Two butted glass fibres, 0.125 mm thick, lie in a groove above this part, which clamps them in a fibre plug. x is mm behind the plug's face, z mm above the fibres' axis.

- Holder above: lands at z -0.03. Its pocket, x 6.15 to 12.6, has walls only behind x 11.8, 1.2 apart. In front, a 1.0 axial bore, x 4.6 to 6.15.
- Slider below: floor at z -1.15, covering x 11 to 16 open, 6.9 to 11.9 locked.
- Open: the glass moves freely but cannot leave the groove. Locked: up to 16 N, all of it on the glass.
- The part must not sag at either end.
- A clip passes beneath at x 6.2 to 6.9, top at z -1.35.
- The field fibre enters from the rear; the joint is at x 9 and needs a store of index gel.
- Damp must not change its thickness. 300,000 a year.

Everything turns on a lift of 0.03 mm. The clamping face hangs at z -0.0925, so the gap to the lands is 0.06 mm, half a fibre. The back is stepped: its rear end rests on the open slider's floor, while the part ahead of x 10.3 hangs 0.03 mm lower. When the slider comes forward, its floor lifts that lower part, and the face meets the glass at z -0.0625, still 0.03 mm clear of the lands.

A toe 0.6 mm long lies in the holder's front bore and keeps that end from sagging.

The face falls away by 0.15 mm over the last 0.5 mm, as a lead-in for the fibre. A well 0.6 mm across and 0.25 mm deep stores gel at the joint.

The material is PPSU, which is stiff and swells little. It is injection moulded, 1.1 mm wide, and gated at the rear end so that no scar touches the clamping face.

The model, in OpenSCAD:

```openscad
// Press plate.

$fn = 96;

PLAY = 0.1;  // a side, on running fits
FIBRE_D = 0.125;
WINDOW_X = 6.2;
HEAD_END = WINDOW_X - PLAY / 2;
HEAD_BORE = 1;
HEEL_Z = -1.15;
POCKET_END = 12.6;
POCKET_W = 1.2;
SPLICE_X = 9;
PLATE_LIFT = 0.03;
STEP_X = 10.3;
TOE_L = 0.6;
GEL_D = 0.6;
GEL_DEPTH = 0.25;
PLATE_FACE = -FIBRE_D / 2 - PLATE_LIFT;

front = HEAD_END + PLAY;
rear = POCKET_END - PLAY;
back = HEEL_Z - PLATE_LIFT;

eps = 0.01;

// Clamping face with a lead-in for the fibre; the slider's floor lifts it by the step on its back
module plate() {
    rotate([90, 0, 0])
        linear_extrude(height = POCKET_W - PLAY, center = true)
            polygon([
                [front, PLATE_FACE], [front, -HEAD_BORE / 2], [front + 0.15, back], [STEP_X, back],
                [STEP_X + 0.3, HEEL_Z], [rear, HEEL_Z], [rear, PLATE_FACE - 0.15], [rear - 0.5, PLATE_FACE],
            ]);
}

// The toe lies in the head's bore, so that the open plate cannot sag
toe_r = HEAD_BORE / 2 - PLAY;
toe_top = PLATE_FACE - PLAY;

module toe() {
    translate([front - TOE_L, 0, 0])
        rotate([90, 0, 90])
            linear_extrude(height = TOE_L + eps)
                difference() {
                    translate([0, -PLAY]) circle(r = toe_r);
                    translate([-HEAD_BORE / 2, toe_top]) square(HEAD_BORE);
                }
}

// Well that stores gel at the splice
module well() {
    translate([SPLICE_X, 0, PLATE_FACE - GEL_DEPTH])
        cylinder(d = GEL_D, h = GEL_DEPTH + eps);
}

difference() {
    union() {
        plate();
        toe();
    }
    well();
}
```
